- Rear end of the rocker on which a scrubber's squeegee rolls with the floor. It also ends that roll at 2 degrees each way.
- Datum: the roll axis, horizontal and lengthwise.
- In it: a flanged bush, 12 mm outside, for the roll pin.
- In front: two upright steel lugs, 4 mm thick, are joined to its face. Their inner faces lie 20.4 mm each side of the axis, and they reach from 12.5 mm below it to 16 mm above.
- Below: the squeegee's flat carrier, its top 16.5 mm under the axis.
- Load: a 100 N knock at the squeegee's end, 457 mm out.
- Dirty water and detergent all day.
- 100 a year.

The plate's own lower corners serve as the roll stops, so no extra part is needed. The farther out they are, the less force they meet. At 60 mm each side the knock becomes 100 × 457 / 60 = 760 N; at the lugs' own width it would be about 1,900 N.

For contact at exactly 2 degrees, the lower edge lies 14.4 mm under the axis, 2.1 mm above the level carrier. Just outside the lugs the plate is 30 mm high and 4 mm thick, and bends at 44 MPa.

The top narrows to 28 mm each side, which leaves 3.6 mm beyond the lugs for welding. I use laser-cut 304 because the plate is always wet. The bush seat is reamed to 12 mm.

CAD program (build123d, mm):

```python
"""Rocker plate, drawn lying flat: z is the roll axis and points to the rear, y points up. The lugs join the face at z = 0."""

from math import cos, radians, sin, tan
from build123d import *

PLATE = 4  # thickness of this plate, the lugs and the carrier
BUSH_D = 12
SQUEEGEE_ROLL = 2
ARM = (40, 25, 2)
ARM_Z = 75.5
ROCKER_W = 120
ROCKER_TOP = 16
BAR_H = 30
BAR_Z = 25
BAR_TOP = BAR_Z + BAR_H
CUT = Mode.SUBTRACT
Z = Vector(0, 0, 1)


def outline(corners, grow=0.0):
    """A face through corners (u, v) or (u, v, radius), grown all round by grow."""
    points = [Vector(c[0], c[1]) for c in corners]
    turn = 1 if sum(a.cross(b).Z for a, b in zip(points, points[1:] + points[:1])) > 0 else -1
    runs = []
    for k, corner in enumerate(corners):
        a, b = (points[k] - points[k - 1]).normalized(), (points[(k + 1) % len(points)] - points[k]).normalized()
        tip = points[k] + (a + b).cross(Z) * (turn * grow / (1 + a.dot(b)))
        r = corner[2] + grow * (1 if a.cross(b).Z * turn > 0 else -1) if len(corner) > 2 and corner[2] else 0
        half = radians(a.get_angle(b)) / 2
        runs.append([tip - a * r * tan(half), tip + (b - a).normalized() * r * (1 / cos(half) - 1), tip + b * r * tan(half)] if r > 0 else [tip])
    edges = []
    for before, run in zip(runs[-1:] + runs, runs):
        if (run[0] - before[-1]).length > 1e-6:
            edges.append(Edge.make_line(before[-1], run[0]))
        if len(run) == 3:
            edges.append(Edge.make_three_point_arc(*run))
    face = Face(Wire(edges))
    return face if face.normal_at().Z > 0 else -face


def symmetric(half):
    """The corners of one half, followed by their mirror images."""
    return [*half, *((-c[0], *c[1:]) for c in reversed(half))]


def flat_piece(face, t, holes=(), windows=()):
    """A flat piece with round holes (x, y, diameter) and other openings."""
    with BuildPart() as piece:
        with BuildSketch():
            add(face)
            for d in {hole[2] for hole in holes}:
                with Locations(*(hole[:2] for hole in holes if hole[2] == d)):
                    Circle(d / 2, mode=CUT)
            for window in windows:
                add(window, mode=CUT)
        extrude(amount=t)
    return piece.part


roll = radians(SQUEEGEE_ROLL)
low = (BAR_TOP + PLATE - ARM_Z + ROCKER_W / 2 * sin(roll)) / cos(roll)

result = flat_piece(outline(symmetric([(ROCKER_W / 2, low), (ROCKER_W / 2, 0, 4), (ARM[0] / 2 + 2 * PLATE, ROCKER_TOP, 4)])), PLATE, [(0, 0, BUSH_D)])
```
